Body of a 3.5 mm phone headset socket. It guides the plug and holds seven sprung terminals. Datum: x from the mouth, z up from the underside, plug axis at z 2.6.

- Plug: 3.5 mm diameter, 14 mm long, 3.0 mm crown at x 12.4. Pushes with 29 N.
- Terminal plates, 0.14 mm thick, enter from above with 0.11 mm barbs on both edges.
- Near side, x: 1.2-3.7, 4.3-7.4, 9.7-12.1, 13.2-14.4. Far side: 1.25-5.6, 6.25-9.3, 10.2-14.25.
- Outer plate faces: 2.65 mm from the axis, the last near one 2.4.
- Plate feet: z 2.4, but 1.1 for the third near plate and 1.8 for the fourth.
- Sprung arms reach from the plates into the bore, save on the fourth near plate. Its fixed strip, between z 3.7 and 5.0, crosses the rear with its outer face at x 15.15, then runs forward to x 12.5 on the far side, its outer face 1.42 mm from the axis.
- Board leaves sweep down to z 5.3.
- Phone frame: pocket up to 17 × 8.5 mm, shaped to suit. It must stop the body sliding.
- -35 to 85 °C, no soldering.
- 2,000,000 a year.

Thin walls, narrow slots and two million a year call for injection moulding. PA6-GF30 is stiff enough to hold barbs, and no solder heat asks for a costlier resin.

All slots and pockets open upward, so one core forms them. A slide forms the bore: 3.65 mm at the mouth, 3.6 mm inside and 3.1 mm round the crown. With 0.8 mm over and under the 3.6 mm bore, the body is 5.2 mm high and clears the leaves.

Grooves 0.16 mm wide take the 0.14 mm plates. They are 0.03 mm longer than the plate at each end, so the 0.11 mm barbs bite 0.08 mm. The slot floors carry the plates' feet. At 6.8 mm wide, about 0.6 mm of wall or more stays behind the plates below the lead-ins.

Two side ribs, 1.95 mm long, 1.6 mm high and 0.45 mm proud, key into the frame and take the 29 N at 26 MPa. Two grooves underneath, 0.45 mm deep, core out the thick corners below the bore.

CAD program (FreeCAD, mm):

```python
"""Housing."""

import FreeCAD as App
import Part
from FreeCAD import Vector
from math import cos, radians, sin, sqrt, tan

LENGTH, WIDTH = 15.2, 6.8
HEIGHT = 5.2  # leaves a wall of 0.8 over and under the bore
FRONT_CORNER, REAR_CORNER, CORNER_R, CROWN = 0.75, 0.6, 0.4, 0.2
RIM, RIM_IN = HEIGHT - 0.4, 0.15  # bevel round the board face; the mould parts at its foot
SIDE_DRAFT, REAR_DRAFT = 0.04, 0.35  # from the rim down to the keel
KEEL, KEEL_IN = RIM - 3.5, 0.7  # bevel under the sides and the rear
WAIST = RIM - 1.6
RIB_X, RIB_W, RIB_OUT = 8.25, 1.95, 0.45  # keys for the phone's frame, from the waist up
PANEL_X, PANEL_W, PANEL_DEPTH = (5.6, 10.3), 1.4, 0.1  # shallow panels, from the waist down
RELIEF_X, RELIEF_RAMP, RELIEF = 3.7, 0.8, 0.3  # sloping relief under the front of each side
GROOVE_X, GROOVE_Y, GROOVE_L, GROOVE_W, GROOVE_H = 5.9, 1.6, 8.8, 0.8, 0.45  # cored out from below
PLUG_D, AXIS_Z = 3.5, HEIGHT / 2
MOUTH_D, BORE_D, BORE_L, LEAD_IN = 3.65, 3.6, 10.0, 0.15
TIP_BORE_D, TIP_BORE_X, TIP_BORE_L, NOSE_D, NOSE_L = 3.1, 12.0, 14.4, 2.0, 0.9  # guides the crown beside the switch
SLEEVE_X, SECOND_SLEEVE_X, RING_2_X, RING_1_X, CROWN_X = 1.0, 1.95, 3.8, 7.2, 12.4  # contacts on the plug's bands and on its crown
T = 0.14
END_R = 0.2
BEND_R, TURN = 2 * T, 3 * T  # the least inner radius, and the room that a square bend takes
PLATE_Y, SWITCH_PLATE_Y = 2.65, 2.4  # backs of the plates, from the bore's axis
PLATE_TOP = HEIGHT - 0.3
FLARE = 35  # the shoulders lean out to the rim, and leave a wall of 0.7 behind the plates
FOOT = 2.4
TIP_FOOT = 1.1
SWITCH_FOOT = 1.8
BARB = 0.11
BITE = 0.08
LEAF_X, LEAF_PITCH, LAST_LEAF_X = 2.4, 1.85, 14.3
ARM_W, HEAD_R, DOME_H = 1.05, 0.45, 0.28  # the domed arms
LEAN, OVER_LEAN, OVER_SKEW = 45, 75, 0.6  # the second sleeve arm reaches over the plug, and slants to the rear
FOLD_Z, DOME_PRESS = 2.2, 0.3  # they fold up at FOLD_Z, and their domes stand DOME_PRESS inside the plug's outline
RISER_Y = PLATE_Y - 2 * TURN  # the face of an arm above its fold
BOW_X, BOW_RUN = -1.05, 1.45  # the tip spring; its wide fold lies back from the plug's first ring
EASE_L = 0.4
BOW_LOW, BOW_DEEP, BOW_TAPER = 2.0, 1.4, 0.45  # its lower edge, which drops where the fold bears most
STOP_LOW, STOP_L = HEIGHT - 1.3, 0.3  # flange that steadies the tip terminal
BLADE_FOLD_Z = 1.5  # the switch's domed blade
FINGER_X, FINGER_W = 12.85, 0.85  # it ends in a finger that leans outward
STRIP_X, STRIP_TOP, STRIP_H, STRIP_DROP = LENGTH - 0.05, HEIGHT - 0.2, 0.85, 0.45  # the fixed strip across the rear
STRIP_ROOT, STRIP_RAMP, NOTCH_Y = 0.3, 0.5, 2.6
STRIP_STEP = 0.3  # below the strip its plate steps in, and leaves a wall for the rear barb
ANVIL_Y = 1.42  # back of its forward arm, on which the pip presses
SLOT, PLAY, POCKET_DRAFT = T + 0.02, 0.08, 0.5  # grooves of SLOT hold a plate's edges; PLAY lies round what moves
SWING = 0.15  # more room behind an arm's slanted edge, which nears its wall as the arm gives
SLOT_WIDE, GRIP_L, FUNNEL, FUNNEL_H = 0.45, 0.45, 0.08, 0.3  # a slot is wider between its grooves, and has a lead-in
SPINE, TIP_SPINE, ARM_WALL, BLADE_WALL = 0.7, 0.9, 1.5, 1.25  # inner walls of the pockets, from the axis
OVER_SPINE = -0.5  # the second sleeve arm's window crosses the axis
BACKSTOP = RISER_Y + T + 0.25  # outer wall, which catches an arm that a crooked plug pushes too far
NEAR, FAR = -1, 1
UP = Vector(0, 0, 1)


class Arm:
    def __init__(self, root, fold_z, half, left, right, riser=0, end_r=END_R):
        self.root, self.fold_z, self.half = root, fold_z, half
        self.left, self.right, self.riser = left, right, riser  # edges and length of its riser
        self.end_r = end_r


class Terminal:
    def __init__(self, side, x, back, foot, ends, arm=None):
        self.side, self.x, self.back, self.foot = side, x, back, foot
        self.ends, self.arm = ends, arm


def dome_arm(fold, fold_z, dome_x, lean, reach, skew=0, end_r=END_R):
    """Folds up from under the plate, and leans over the plug until its dome at dome_x is reach from the axis."""
    root, half, w, a = sum(fold) / 2, (fold[1] - fold[0]) / 2, ARM_W / 2, radians(lean)
    shift, head_r, knee = root - dome_x, reach + DOME_H, BEND_R * tan(a / 2)
    riser = AXIS_Z + (head_r - RISER_Y * cos(a)) / sin(a) - knee - fold_z
    return Arm(root, fold_z, half, 0.6 * shift + skew - w, shift + skew + w, riser, end_r)


def domed(side, number, dome_x, ends, fold, lean=LEAN, **head):
    """A contact for one of the plug's bands."""
    x = LEAF_X + number * LEAF_PITCH
    arm = dome_arm(fold, FOLD_Z, dome_x - x, lean, PLUG_D / 2 - DOME_PRESS, **head)
    return Terminal(side, x, PLATE_Y, FOOT, ends, arm)


def moving_contact(ends, fold):
    """A domed blade whose finger presses on the fixed strip until the plug's crown lifts it off."""
    x = LEAF_X + 5 * LEAF_PITCH
    root, half = sum(fold) / 2, (fold[1] - fold[0]) / 2
    rear = x + root - FINGER_X - FINGER_W / 2
    head = x + root - CROWN_X + ARM_W / 2
    return Terminal(FAR, x, PLATE_Y, FOOT, ends, Arm(root, BLADE_FOLD_Z, half, rear, (half + head) / 2))


SLEEVE = domed(NEAR, 0, SLEEVE_X, (-1.2, 1.3), fold=(-0.85, 0.4), end_r=HEAD_R)
SECOND_SLEEVE = domed(FAR, 1, SECOND_SLEEVE_X, (-3.0, 1.35), fold=(-2.65, -1.1), lean=OVER_LEAN, skew=OVER_SKEW)
RING_2 = domed(NEAR, 2, RING_2_X, (-1.8, 1.3), fold=(-1.45, -0.05))
RING_1 = domed(FAR, 3, RING_1_X, (-1.7, 1.35), fold=(-1.1, 0.9))
TIP = Terminal(NEAR, LEAF_X + 4 * LEAF_PITCH, PLATE_Y, TIP_FOOT, (-0.1, 2.3))
MOVING = moving_contact((-1.45, 2.6), fold=(-0.55, 1.65))
FIXED = Terminal(NEAR, LAST_LEAF_X, SWITCH_PLATE_Y, SWITCH_FOOT, (-1.1, STRIP_X - TURN - LAST_LEAF_X - STRIP_STEP))
DOMED = [SLEEVE, SECOND_SLEEVE, RING_2, RING_1]
TERMINALS = [*DOMED, TIP, MOVING, FIXED]


def polygon(points):
    return Part.Face(Part.makePolygon([*points, points[0]]))


def corner_arc(before, corner, after, r):
    """Start, middle and end of the arc that rounds a corner between two straight lines."""
    u, v = (before - corner).normalize(), (after - corner).normalize()
    half, middle = u.getAngle(v) / 2, (u + v).normalize()
    reach = r / tan(half)
    return corner + u * reach, corner + middle * (r / sin(half) - r), corner + v * reach


def drafted(corners, floor, draft):
    """A block that narrows from its corners at the top down to its floor."""
    drop = corners[0].z - floor
    inset = drop * tan(radians(draft))
    feet = []
    for i, corner in enumerate(corners):
        u = (corners[i - 1] - corner).normalize()
        v = (corners[(i + 1) % len(corners)] - corner).normalize()
        feet.append(corner + (u + v) * (inset / u.cross(v).Length) - UP * drop)
    faces = [polygon(corners), polygon(feet)]
    for i in range(len(corners)):
        faces.append(polygon([corners[i - 1], corners[i], feet[i], feet[i - 1]]))
    return Part.Solid(Part.Shell(faces))


def round_corner(block, corner, dx, dy, r, floor, draft):
    """Rounds a square corner of a drafted block; dx and dy point from the corner into the block."""
    height = corner.z - floor
    centre = Vector(corner.x + dx * r, corner.y + dy * r, floor)
    square = Part.makeBox(2 * r, 2 * r, height, centre - Vector(r + dx * r, r + dy * r, 0))
    cone = Part.makeCone(r - height * tan(radians(draft)), r, height, centre, UP, 90)
    cone.rotate(centre, UP, {(-1, -1): 0, (1, -1): 90, (1, 1): 180, (-1, 1): 270}[dx, dy])
    return block.cut(square).fuse(cone)


def plan(z, front_in, side_in, rear_in):
    """The housing's outline at a height: a crowned front and four bevelled corners."""
    w, front, rear, a, b = WIDTH / 2 - side_in, CROWN + front_in, LENGTH - rear_in, FRONT_CORNER, REAR_CORNER
    points = [Vector(x, y, z) for x, y in
              ((front, w - a), (front + a, w), (rear - b, w), (rear, w - b), (rear, b - w))]

    # the corner between the crown and the front bevel
    crown_r = ((w - a) ** 2 + CROWN ** 2) / (2 * CROWN)
    centre = Vector(front_in + crown_r, 0, z)
    along = (points[1] - points[0]).normalize()
    inward = Vector(along.y, -along.x, 0)
    offset = points[0] + inward * CORNER_R - centre
    m = offset.dot(along)
    reach = -m - sqrt(m ** 2 - offset.dot(offset) + (crown_r - CORNER_R) ** 2)
    hub = centre + offset + along * reach
    out = (hub - centre).normalize()
    arcs = [(hub + out * CORNER_R, hub + (out - inward).normalize() * CORNER_R, hub - inward * CORNER_R)]

    # the corners between straight sides
    for before, corner, after in zip(points, points[1:], points[2:]):
        arcs.append(corner_arc(before, corner, after, CORNER_R))

    arcs += [[Vector(p.x, -p.y, p.z) for p in reversed(arc)] for arc in reversed(arcs)]
    edges = []
    for arc, following in zip(arcs, arcs[1:]):
        edges += [Part.Arc(*arc).toShape(), Part.LineSegment(arc[2], following[0]).toShape()]
    edges.append(Part.Arc(*arcs[-1]).toShape())
    edges.append(Part.Arc(arcs[-1][2], Vector(front_in, 0, z), arcs[0][0]).toShape())
    return Part.Wire(edges)


def groove(y):
    r, half = GROOVE_W / 2, (GROOVE_L - GROOVE_W) / 2
    top_r = r - GROOVE_H * tan(radians(3))
    x0, x1 = GROOVE_X - half, GROOVE_X + half
    section = [(y - r, 0), (y + r, 0), (y + top_r, GROOVE_H), (y - top_r, GROOVE_H)]
    slot = polygon([Vector(x0, v, z) for v, z in section]).extrude(Vector(x1 - x0, 0, 0))
    for x, turn in (x0, 90), (x1, -90):
        end = Part.makeCone(r, top_r, GROOVE_H, Vector(x, y, 0), UP, 180)
        end.rotate(Vector(x, y, 0), UP, turn)
        slot = slot.fuse(end)
    return slot


def housing_blank():
    """The outside of the housing."""
    w = WIDTH / 2
    body = Part.makeLoft(
        [plan(0, 2 * SIDE_DRAFT, KEEL_IN, KEEL_IN + REAR_DRAFT), plan(KEEL, SIDE_DRAFT, SIDE_DRAFT, REAR_DRAFT),
         plan(RIM, 0, 0, 0), plan(HEIGHT, RIM_IN, RIM_IN, RIM_IN)], True, True)
    for side in NEAR, FAR:
        out = side * (w + 2 * RELIEF)
        points = [(0, side * w), (RELIEF_X, side * w), (RELIEF_X + 2 * RELIEF_RAMP, out), (0, out)]
        relief = polygon([Vector(x, y, WAIST) for x, y in points])
        body = body.cut(relief.extrude(Vector(0, -side * RELIEF, KEEL - WAIST) * 2))
    for x in PANEL_X:
        for side in NEAR, FAR:
            corner = Vector(x - PANEL_W / 2, side * w - PANEL_DEPTH, 0)
            body = body.cut(Part.makeBox(PANEL_W, 2 * PANEL_DEPTH, WAIST, corner))
    signs = [(-1, -1), (1, -1), (1, 1), (-1, 1)]
    corners = [Vector(RIB_X + i * RIB_W / 2, j * (w + RIB_OUT), RIM) for i, j in signs]
    ribs = drafted(corners, WAIST, 1)
    for corner, (i, j) in zip(corners, signs):
        ribs = round_corner(ribs, corner, -i, -j, 0.1, WAIST, 1)
    body = body.fuse(ribs)
    for y in -GROOVE_Y, GROOVE_Y:
        body = body.cut(groove(y))
    return body


def bore():
    """The plug's bore, with its lead-in, a taper down to the guide round the plug's crown, and a cone for its nose."""
    mouth, r, tip = MOUTH_D / 2, BORE_D / 2, TIP_BORE_D / 2
    points = [(0, 0), (TIP_BORE_L, 0), (TIP_BORE_L, NOSE_D / 2), (TIP_BORE_L - NOSE_L, tip), (TIP_BORE_X, tip + 0.02),
              (BORE_L, r), (2 * LEAD_IN, mouth), (0, mouth + LEAD_IN)]
    section = polygon([Vector(x, y, AXIS_Z) for x, y in points])
    return section.revolve(Vector(0, 0, AXIS_Z), Vector(1, 0, 0), 360)


def pocket(side, floor, x0, x1, y0, y1, draft=POCKET_DRAFT, heel=0, top=HEIGHT, skew=0, nose=0):
    """Sunk from the top; skew shifts its inner wall to the rear, and nose rounds that wall's front corner."""
    if heel:  # follows the fold, and keeps the outer wall whole
        inset = (top - floor) * tan(radians(draft))
        section = [(y0 + inset, floor), (y0, top), (y1, top), (y1 - inset, floor)]
        toe, inner, outer, foot = [Vector(x0 - heel, side * y, z) for y, z in section]
        start, middle, end = corner_arc(outer, foot, toe, heel)
        edges = Part.makePolygon([end, toe, inner, outer, start]).Edges
        profile = Part.Face(Part.Wire([*edges, Part.Arc(start, middle, end).toShape()]))
        room = profile.extrude(Vector(x1 - x0 + 2 * heel, 0, 0))
        return room.common(pocket(side, floor, x0, x1, y0 - heel, y1 + heel, draft, top=top))
    corners = [Vector(x, side * y, top) for x, y in ((x0 + skew, y0), (x1 + skew, y0), (x1, y1), (x0, y1))]
    room = drafted(corners, floor, draft)
    if nose:
        room = round_corner(room, corners[0], 1, side, nose, floor, draft)
    return room


def funnel(side, top, x0, x1, y0, y1):
    return pocket(side, top - FUNNEL_H, x0 - FUNNEL, x1 + FUNNEL, y0 - FUNNEL, y1 + FUNNEL, draft=16, top=top)


def lead_in(t, x0, x1):
    """The mouth of a slot, on whose outer slope the shoulders lie."""
    inner, outer = t.back - SLOT, t.back + (HEIGHT - PLATE_TOP) * tan(radians(FLARE))
    section = [(inner, HEIGHT - FUNNEL_H), (t.back, PLATE_TOP), (outer, HEIGHT), (inner - FUNNEL, HEIGHT)]
    return polygon([Vector(x0, t.side * y, z) for y, z in section]).extrude(Vector(x1 - x0, 0, 0))


def pockets():
    """Slots for the plates and pockets for the arms, all open to the board face."""
    grip, lean_out, strip_floor = BARB - BITE, 0.04, STRIP_TOP - STRIP_H - PLAY  # lean_out: what the draft takes from an outer wall
    rooms = []
    for t in TERMINALS:
        front, rear = t.x + t.ends[0] - grip, t.x + t.ends[1] + grip
        rooms.append(pocket(t.side, t.foot, front, rear, t.back - SLOT, t.back, draft=0))
        rooms.append(lead_in(t, t.x + BOW_X - PLAY if t is TIP else front - FUNNEL, rear + (STRIP_STEP if t is FIXED else FUNNEL)))
    # The bore opens wide only at an arm's head; the riser's overhang ahead of its fold meets the backstop
    for t in *DOMED, MOVING:
        arm = t.arm
        root, half, fold_z = t.x + arm.root, arm.half + PLAY, arm.fold_z
        front, rear = root - arm.right - PLAY, root - arm.left + PLAY
        spine, wall = (TIP_SPINE, BLADE_WALL) if t is MOVING else (SPINE, ARM_WALL)
        rooms.append(pocket(t.side, fold_z - TURN - PLAY, root - half, root + half, wall, t.back + lean_out, heel=TURN))
        if t is SECOND_SLEEVE:  # a slanted window, and room for its plate to lean into
            rooms.append(pocket(t.side, AXIS_Z, front, rear + SWING, OVER_SPINE, wall + PLAY, skew=1.5 * OVER_SKEW))
            rooms.append(pocket(t.side, t.foot, root, t.x + t.ends[1] - GRIP_L, t.back - SLOT_WIDE, t.back + lean_out))
        else:
            rooms.append(pocket(t.side, AXIS_Z, front, rear, spine, wall + PLAY, nose=arm.end_r))
        if t is not MOVING:  # its floor rises with the riser's edge
            below = Part.makeBox(20, 20, 20, Vector(-10, -10, -20))
            below.Placement = App.Placement(Vector(root - half, 0, fold_z - PLAY / 2),
                                            App.Rotation(UP, Vector(arm.riser, 0, root - half - front))) * below.Placement
            rooms.append(pocket(t.side, fold_z, front, root, ARM_WALL, BACKSTOP).cut(below))
    # the tip spring: its fold, leg and bow, the lead-in of its foot, and the seat of its flange
    fold, (front, rear), back = TIP.x + BOW_X, [TIP.x + end for end in TIP.ends], TIP.back + lean_out
    flange = rear, rear + BEND_R + SLOT, TIP.back - TURN - STOP_L - grip, TIP.back
    rooms += [
        pocket(NEAR, BOW_DEEP - PLAY, fold - TURN - PLAY, fold + BOW_TAPER, ARM_WALL, back),
        pocket(NEAR, BOW_DEEP - PLAY, fold, fold + BOW_TAPER + SWING, ARM_WALL, BACKSTOP),
        pocket(NEAR, BOW_LOW - PLAY, fold, rear - GRIP_L, ARM_WALL, back),
        pocket(NEAR, BOW_LOW - PLAY, fold + BOW_RUN + EASE_L, rear + TURN, TIP_SPINE, BACKSTOP),
        funnel(NEAR, BOW_LOW - PLAY, front + FUNNEL, rear - GRIP_L - 2 * FUNNEL, TIP.back - SLOT, TIP.back - T / 2),
        pocket(NEAR, STOP_LOW, *flange, draft=0),
        funnel(NEAR, HEIGHT, *flange),
    ]
    # the slot for the fixed strip's tongue, the groove whose inner wall backs its arm, and the notch in the rear wall
    anvil = FINGER_X, LENGTH + PLAY, ANVIL_Y - T, ANVIL_Y - T + SLOT_WIDE
    y0, y1 = -NOTCH_Y, -SWITCH_PLATE_Y + TURN + STRIP_ROOT
    section = [(y0, HEIGHT), (y0, strip_floor - STRIP_DROP), (y1, strip_floor - STRIP_DROP), (y1 + STRIP_RAMP, strip_floor),
               (ANVIL_Y, strip_floor), (ANVIL_Y, HEIGHT)]
    notch = polygon([Vector(STRIP_X - TURN, y, z) for y, z in section]).extrude(Vector(LENGTH - STRIP_X + TURN, 0, 0))
    rooms += [
        pocket(NEAR, strip_floor - STRIP_DROP, FIXED.x, STRIP_X, FIXED.back - SLOT, FIXED.back, draft=0),
        pocket(FAR, strip_floor, *anvil, draft=0),
        funnel(FAR, HEIGHT, *anvil),
        notch,
    ]
    room, *others = rooms
    for other in others:
        room = room.fuse(other)
    return room


result = housing_blank().cut(bore()).cut(pockets()).removeSplitter()
Part.show(result)
```
